A toy drone's camera sits in a drum, 25 mm long and 7.7 mm in radius, which a finger tilts from level to 90° down; this part is the drum's rear half. Measured from the tilt axis, with z toward the lens and y up, it meets the front half at z 0, where that half has 4 mm trunnions on the axis and bosses for 1.4 mm screws at x ±9.4, and a flat camera ribbon must leave through the middle of the back. The body's bay is 26.4 mm wide and its rear wall, 0.9 thick, stands 8.4 mm behind the axis with its top at y 4.6, notched for the ribbon over x ±4; the lens must not be able to roll above level, and 200,000 are needed a year.

The bay's rear wall can serve as the tilt stop. Two heels on the drum's back reach 9.5 mm behind the axis, across the wall's full thickness, with their soles 0.05 above its top when the lens is level. If the lens is pushed up, they land. They stand at x 5.5 to 7 on each side, clear of the ribbon's notch, and are 1.5 wide and 2.5 high.

The part is an ABS injection moulding that opens along z. The heels point the same way, so they need no slide. Walls are 1.1. Two wells from behind sink the screw heads inside the drum's outline and leave 1.2 mm of floor under them. The ends are relieved to 4.2 mm round the front half's trunnions, so the halves close on their joint face. Between each relief and the screw well beside it the wall is only 0.45, over 0.9 mm of the well's depth. A 7 x 2 mm slot lets the ribbon out.

The model, in build123d:

```python
"""Camera back."""

import functools
import math
from build123d import *

WALL = 1.1
DRAFT, PIN_DRAFT = 1.0, 0.6
SEAM = 14.0  # top of the bay's rear wall; this and CAMERA_Z, the tilt axis, are heights over the body's underside
GAP = 0.1
POST_FLOOR = 1.2
CLEAR_14 = 1.6
HEAD_ROOM_14 = 2.9
CAMERA_Z = 9.4
CAMERA_R = 7.7
CAMERA_HALF = 12.5
TRUNNION_D = 4
CAMERA_SCREW_X = 9.4
HEEL_X, HEEL_WIDTH, HEEL_HIGH, HEEL_REACH = 5.5, 1.5, 2.5, 9.5  # two heels behind the drum land on the bay's back wall when the lens is level


def lean(height, angle=DRAFT):
    return abs(height) * math.tan(math.radians(angle))


def rectangle(x0, x1, y0, y1, radius=0):
    return [(x0, y0, radius), (x1, y0, radius), (x1, y1, radius), (x0, y1, radius)]


def outline(corners, z=0.0, inset=0.0):
    """A wire through anticlockwise corners (x, y, radius), moved inward by inset."""
    points, runs = [Vector(x, y, z) for x, y, _ in corners], []
    for k, (_, _, radius) in enumerate(corners):
        into, out = (points[k] - points[k - 1]).normalized(), (points[(k + 1) % len(points)] - points[k]).normalized()
        turn = math.atan2(into.cross(out).Z, into.dot(out))
        inward = Vector(0, 0, 1).cross(into + out).normalized()
        tip = points[k] + inward * (inset / math.cos(turn / 2))
        radius = radius and max(radius - math.copysign(1, turn) * inset, 0.4)
        leg = radius * abs(math.tan(turn / 2))
        runs.append((tip - into * leg, tip + inward * math.copysign(radius / math.cos(turn / 2) - radius, turn), tip + out * leg))
    edges = []
    for k, run in enumerate(runs):
        if corners[k][2]:
            edges.append(Edge.make_three_point_arc(*run))
        edges.append(Edge.make_line(run[2], runs[(k + 1) % len(runs)][0]))
    return Wire(edges)


def prism(corners, *levels, ruled=True):
    """The outline lofted through levels (z, inset)."""
    return Solid.make_loft([outline(corners, z, inset) for z, inset in levels], ruled)


def pin(at, d, root, tip, draft=PIN_DRAFT):
    """A drafted boss, or the core pin of a hole, that is d across at its tip."""
    plane = Plane((*at, root), z_dir=(0, 0, tip - root))
    if not draft:
        return Solid.make_cylinder(d / 2, abs(tip - root), plane)
    return Solid.make_cone(d / 2 + lean(tip - root, draft), d / 2, abs(tip - root), plane)


def rib(x0, x1, y0, y1, root, tip):
    """A drafted rib that has these sizes at its tip."""
    return prism(rectangle(*sorted((x0, x1)), *sorted((y0, y1))), (root, -lean(tip - root, PIN_DRAFT)), (tip, 0))


def rod(start, way, d, length):
    return Solid.make_cylinder(d / 2, length, Plane(start, z_dir=way))


def drum(inset, way):
    """The front (way 1) or back (way -1) half of the camera's drum."""
    r = CAMERA_R - inset
    with BuildPart() as half:
        with BuildSketch(Plane.YZ):
            Circle(r)
            if way > 0:
                add(Face(outline([(0, 0, 0), (r, 0, 0), (r - lean(r), r, 1.4 - inset), (0, r, 0)])))
        extrude(amount=CAMERA_HALF + 1, both=True)
        add(prism(rectangle(-CAMERA_HALF, CAMERA_HALF, -10, 10), (0, inset), (way * 10, inset + lean(10))), mode=Mode.INTERSECT)
    return half.part


CAMERA_SCREWS = [(s * CAMERA_SCREW_X, 0) for s in (1, -1)]


def camera_wells():
    return [pin(at, HEAD_ROOM_14, -CAMERA_R - 1, -POST_FLOOR) for at in CAMERA_SCREWS]


@functools.cache
def make_camera_back():
    sole = SEAM - CAMERA_Z + GAP / 2
    with BuildPart() as back:
        add(drum(0, -1))
        add([rib(s * HEEL_X, s * (HEEL_X + HEEL_WIDTH), sole, sole + HEEL_HIGH, -WALL, -HEEL_REACH) for s in (1, -1)])
        add(drum(WALL, -1) - [pin(at, HEAD_ROOM_14 + 2 * WALL, -CAMERA_R, 0) for at in CAMERA_SCREWS], mode=Mode.SUBTRACT)
        add([rod((s * (CAMERA_HALF - WALL - GAP), 0, 0), (s, 0, 0), TRUNNION_D + 0.2, 3) for s in (1, -1)], mode=Mode.SUBTRACT)
        add(camera_wells() + [pin(at, CLEAR_14, -2, 1, 0) for at in CAMERA_SCREWS], mode=Mode.SUBTRACT)
        with Locations((0, 0, -CAMERA_R)):
            Box(7, 2, 4, mode=Mode.SUBTRACT)  # the ribbon's way
    return back.part


result = make_camera_back()
```
